- Holds a robot's charging socket in front of its upright panel, so that the plug goes in from the left.
- Datum: the panel's front face, and the vertical plane that faces the plug.
- Socket: M16 thread, axis 17 mm in front of the panel and parallel to it. Its 19 mm flange bears from the right, and an 18 mm nut from the left. It reaches about 14 mm to the right of the datum plane.
- Panel: two M3 holes level with the axis, 11 and 24 mm to the right.
- Neighbours: a fuse holder from 36 mm to the right; a battery's top 31 mm below the axis.
- Force: about 30 N as the plug is pushed or pulled.
- Yearly need: one.

The socket's face stands square to the panel, so a short piece of angle does the job. I saw 25 mm from 30 x 30 x 2 mm aluminium angle and drill three holes.

Thirty newtons on the plug, 16 mm from the middle of the panel leg's wall, gives 480 N mm. At a screw hole, on 21.6 x 2² / 6 = 14.4 mm³, that is 33 MPa, well within the alloy's strength.

The 30 mm leg leaves 4.9 mm of metal beyond the 16.2 mm socket hole, and the 25 mm length leaves 4.4 mm above and below it. The flange clears the panel leg by 5.5 mm. Both screws sit in line on the other leg, which ends 6 mm short of the fuse holder. The nearer one lies behind the socket, so the bracket is screwed on first.

CAD program (OpenSCAD, mm):

```openscad
// Socket bracket.

$fn = 96;

M3_CLEAR = 3.4;
CHARGE_ANGLE = 30;
CHARGE_ANGLE_T = 2;
CHARGE_ANGLE_L = 25;
CHARGE_HOLE = 16.2;
CHARGE_OUT = 17;  // from the corner
CHARGE_SCREWS = [11, 24];  // from the corner
eps = 0.01;

// Holds the charging socket; the corner lies along x, the upright's leg runs along +y and the socket's along +z
module bracket(leg = CHARGE_ANGLE, wall = CHARGE_ANGLE_T) {
    difference() {
        rotate([90, 0, 90])
            linear_extrude(CHARGE_ANGLE_L, center = true)
                polygon([[0, 0], [leg, 0], [leg, wall], [wall, wall], [wall, leg], [0, leg]]);

        for (y = CHARGE_SCREWS)
            translate([0, y, -eps])
                cylinder(d = M3_CLEAR, h = wall + 2 * eps);

        translate([0, -eps, CHARGE_OUT])
            rotate([-90, 0, 0])
                cylinder(d = CHARGE_HOLE, h = wall + 2 * eps);
    }
}

bracket();
```
